The part is the outer body of a small three-phase motor that works outdoors at 25% duty.

- Datum: the end towards the gearbox, on the motor axis.
- Stator core: steel, 80.1 mm outside, 55 mm long, with its lower face 31 mm from the datum. It must stay put against 0.55 Nm and pass its heat outward. Its winding heads are 70 mm across.
- End shields: they seat on both ends, 118.5 mm apart. Each has a 79.95 mm spigot, 6 mm long, with an O-ring round it.
- Four M4 tie bolts pull the shields together. They run outside the shell at (±33, ±33).
- Temperature: -20 °C standing cold; a protector cuts the motor out at 130 °C.
- Sealing: IP65.
- Volume: 6,000 a year.

The shell has to grip the stator, centre both shields and shed heat. Aluminium tube in 6063-T6 conducts well, and turning its bore in line keeps rotor and stator concentric.

- **Grip:** the bore is 80 mm, 0.1 mm under the core, which is shrunk in with the shell hot. Aluminium outgrows steel by 80 x 0.000011 x 110 = 0.097 mm between 20 and 130 °C, so the fit just lasts to cut-out. Retaining compound backs it up.
- **Wall:** 2 mm, 84 mm outside, which clears the tie bolts by 2.7 mm. At -20 °C the interference grows to 0.135 mm, and the hoop stress is at most 0.135 / 80 x 70,000 = 118 MPa, below this alloy's yield.
- **Stop:** a band of 78.6 mm bore ends 31 mm from the datum. Its 0.7 mm shoulder sets the core's height, and the winding head still passes.
- **Ends:** bores open to 80.7 mm over the last 1 mm, to lead the O-rings in.

The model, in CadQuery:

```python
"""Motor shell."""

import cadquery as cq

SHELL_D, SHELL_BORE, SHELL_L = 84, 80, 118.5
LIP_H = 6
CORE_Z = 31
SHELL_STEP = 78.6  # the stator's shoulder
SHELL_INSIDE = [(SHELL_BORE + 0.7, 0), (SHELL_BORE, 1), (SHELL_BORE, LIP_H + 2), (SHELL_STEP, LIP_H + 2), (SHELL_STEP, CORE_Z),
                (SHELL_BORE, CORE_Z), (SHELL_BORE, SHELL_L - 1), (SHELL_BORE + 0.7, SHELL_L)]

outside = [(SHELL_D, 0), (SHELL_D, SHELL_L)]

result = (
    cq.Workplane("XZ")
    .polyline([(d / 2, z) for d, z in outside + SHELL_INSIDE[::-1]])
    .close()
    .revolve(360, (0, 0, 0), (0, 1, 0))
)
```
